Each of the two reach actuators in a wafer robot's lift hangs under a shelf, so 600 shelves are needed a year, for air at up to 40 °C. Measured from the actuator's axis and mounting face, its pilot is Ø74 and 10 high, its eight M4 screws on Ø84 reach 10 mm up, and a Ø67 hub turns above it from 12 mm up; the carriage plate behind has a groove 14.1 high from the mounting face's level, its floor 64 mm from the axis, with M6 threads 66.5 mm to each side and a Ø5 dowel hole between them, all 7 mm up. Side plates lie 58 mm to the left and right, with M5 screws 10 mm behind the axis and 15 and 40 mm in front, also 7 mm up; a fixed bracket stands 62 mm in front, and the shelf takes up to 21 N m of torque and 134 N upward.

Milled from 6061-T6, the shelf is 14 mm thick to fill the carriage plate's groove. That also gives the actuator's M4 screws their 10 mm of thread, and the side plates' M5 threads room in the edge.

A Ø74 bore goes right through: it centres the actuator from below and leaves 3.5 mm round the turning hub. The bore and the back of the ears are cut in one set-up, so the axis stands at the right distance from the plate. Eight screws on Ø84 share the torque as 21/(8 x 0.042) = 63 N each.

The body is 116 wide, to meet both side plates. At the back, two ears 16 thick widen it to 146 and take the M6 screws from the front. The round at each ear's root is only 3.5 mm, as a larger one would lift the Ø10 screw head off its seat. A dowel in the back sets the shelf sideways. The front edge ends 58 mm from the axis, 4 mm short of the bracket.

CAD program (build123d, mm):

```python
"""Actuator shelf."""

import math
from collections import namedtuple
from build123d import *

LEAD_IN = 0.5
DOWEL_D = 5
DOWEL_IN = 8
PITCH = {2.5: 0.45, 3: 0.5, 4: 0.7, 5: 0.8, 6: 1, 8: 1.25, 16: 2}
CLEAR = {2.5: 2.9, 3: 3.4, 4: 4.5, 5: 5.5, 6: 6.6, 8: 9}
UP = (0, 0, 1)
DOWN = (0, 0, -1)
BACK = (0, 1, 0)
BELOW = (Align.CENTER, Align.CENTER, Align.MAX)


def polar(radius, angle, x=0, y=0):
    return x + radius * math.cos(math.radians(angle)), y + radius * math.sin(math.radians(angle))


def circle(diameter, count, start=0, x=0, y=0):
    """Points evenly spaced on a bolt circle."""
    return [polar(diameter / 2, start + 360 * k / count, x, y) for k in range(count)]


SPINE_Y = 100
GUIDE_H = 24
PLATE_W = 146
PLATE_T = 14
GROOVE = 2
PLATE_BACK = SPINE_Y - GUIDE_H
PLATE_FRONT = PLATE_BACK - PLATE_T
EAR_Y, EAR_T, EAR_X = PLATE_FRONT + GROOVE, 16, 66.5  # where the shelf bolts to the plate
HEAD_W = 116
SHELF_T, SHELF_ROOT = 14, 3.5
CHEEK_Y = -15
CHEEK_HOLES = (-25, 0, 25)
Actuator = namedtuple("Actuator", "flange flange_t bolts screw pilot motor length output output_bolts output_screws recess hollow collar")
SIZE_20 = Actuator(94, 25, 84, 4, 74, 74, 108, 67, 58, 6, 40, 19, 50)


def spot(x, y, z, out=UP):
    """A place on a face, its Z axis pointing out of the metal."""
    return Location(Plane((x, y, z), z_dir=out))


def spots(points, z, out=UP):
    return [spot(x, y, z, out) for x, y in points]


def drill(at, diameter, depth):
    with Locations(*at):
        Cylinder(diameter / 2, depth, align=BELOW, mode=Mode.SUBTRACT)


def tap(at, size, depth):
    """Blind tapped holes, drilled three pitches deeper than the thread."""
    drill(at, size, depth)
    drill(at, size - PITCH[size], depth + 3 * PITCH[size])


def lead_in(at, diameter, size=LEAD_IN):
    with Locations(*at):
        Cone(diameter / 2, diameter / 2 + size, size, align=BELOW, mode=Mode.SUBTRACT)


def bore_seat(at, diameter, depth):
    """An H7 bore with its lead-in."""
    drill(at, diameter, depth)
    lead_in(at, diameter)


CHEEK_TAPS = [spot(side * HEAD_W / 2, CHEEK_Y + y, SHELF_T / 2, (side, 0, 0)) for side in (1, -1) for y in CHEEK_HOLES]


def eared(root):
    """Plan of the shelf, with the two ears that bolt to the carriage plate."""
    with BuildSketch(mode=Mode.PRIVATE) as plan:
        with Locations((0, EAR_Y)):
            Rectangle(HEAD_W, EAR_Y + HEAD_W / 2, align=(Align.CENTER, Align.MAX))
            Rectangle(PLATE_W, EAR_T, align=(Align.CENTER, Align.MAX))
        fillet(plan.vertices().group_by(Axis.Y)[1].sort_by_distance((0, 0, 0))[:2], root)
        fillet(plan.vertices().group_by(Axis.Y)[0], 10)
    return plan.sketch


with BuildPart() as part:
    extrude(eared(SHELF_ROOT), SHELF_T)
    bore_seat([spot(0, 0, 0, DOWN)], SIZE_20.pilot, SHELF_T)
    drill(spots(circle(SIZE_20.bolts, 8), SHELF_T), 4, SHELF_T)
    tap(CHEEK_TAPS, 5, 11.5)
    drill([spot(side * EAR_X, EAR_Y, SHELF_T / 2, BACK) for side in (1, -1)], CLEAR[6], EAR_T)
    drill([spot(0, EAR_Y, SHELF_T / 2, BACK)], DOWEL_D, DOWEL_IN)

result = part.part
```
